Below a drone's body hangs a battery tray on four slender posts, 130 mm under the lower body plate. This part closes the rear of the battery bay and is the only wall that stops the tray from swaying sideways. Battery, payload and camera together make about 130 N at 1 g. Both plates are 3 mm thick and have two slots each, centred 40 mm to either side of the middle, 18.4 mm long with round ends and 2.2 mm wide. The tray is 208 mm wide. The battery's plug, 32 × 16 mm, and its two thick leads must pass to a socket behind the wall. 200 are built a year.

Sway loads a wall in its own plane, where even a thin sheet is stiff. I rout it from 2 mm phenolic laminate, 160 mm long and 130 mm high, so that it fills the gap between the plates.

Two 16 mm tabs on each long edge enter the slots by 1.8 mm, short of the plates' far faces, and are bonded with epoxy. Beside every tab a small round relief lets the router's cutter finish the corner, so the edge seats flat on the plate. A window of 50 × 70 mm passes plug and leads; its 12 mm corners avoid sharp notches. That leaves a strip 55 mm wide on each side. With 65 N on each strip, bending over half the window's height makes 65 × 35 / 1,008 = 2.3 MPa, so a cheap laminate is enough.

CAD program (CadQuery, mm):

```python
"""Bay back. The battery's plug passes its window."""

import cadquery as cq

DECK_T = 2
PANEL_T = 2
PANEL_TAB = 16
TRAY_R = 12
TRAY_POST_L = 130
BAY_BACK = 160
BAY_WINDOW = (50, 70)

length = BAY_BACK
height = TRAY_POST_L
windows = (0,)

relief_r = 1.1
tab = PANEL_TAB / 2
tip = height / 2 + DECK_T - 0.2

outline = cq.Workplane("XY").moveTo(length / 2, -height / 2)
for side in (1, -1):
    y = side * height / 2
    outline = outline.lineTo(side * length / 2, y)
    for x in (side * length / 4, -side * length / 4):
        # cutter reliefs beside the tabs
        outline = (
            outline.lineTo(x + side * (tab + 2 * relief_r), y)
            .threePointArc((x + side * (tab + relief_r), y - side * relief_r), (x + side * tab, y))
            .lineTo(x + side * tab, side * tip)
            .lineTo(x - side * tab, side * tip)
            .lineTo(x - side * tab, y)
            .threePointArc((x - side * (tab + relief_r), y - side * relief_r), (x - side * (tab + 2 * relief_r), y))
        )
    outline = outline.lineTo(-side * length / 2, y)

panel = outline.close().extrude(PANEL_T)

window = (
    cq.Workplane("XY")
    .pushPoints([(x, 0) for x in windows])
    .rect(*BAY_WINDOW)
    .extrude(PANEL_T)
    .edges("|Z")
    .fillet(TRAY_R)
)

result = panel.cut(window)
```
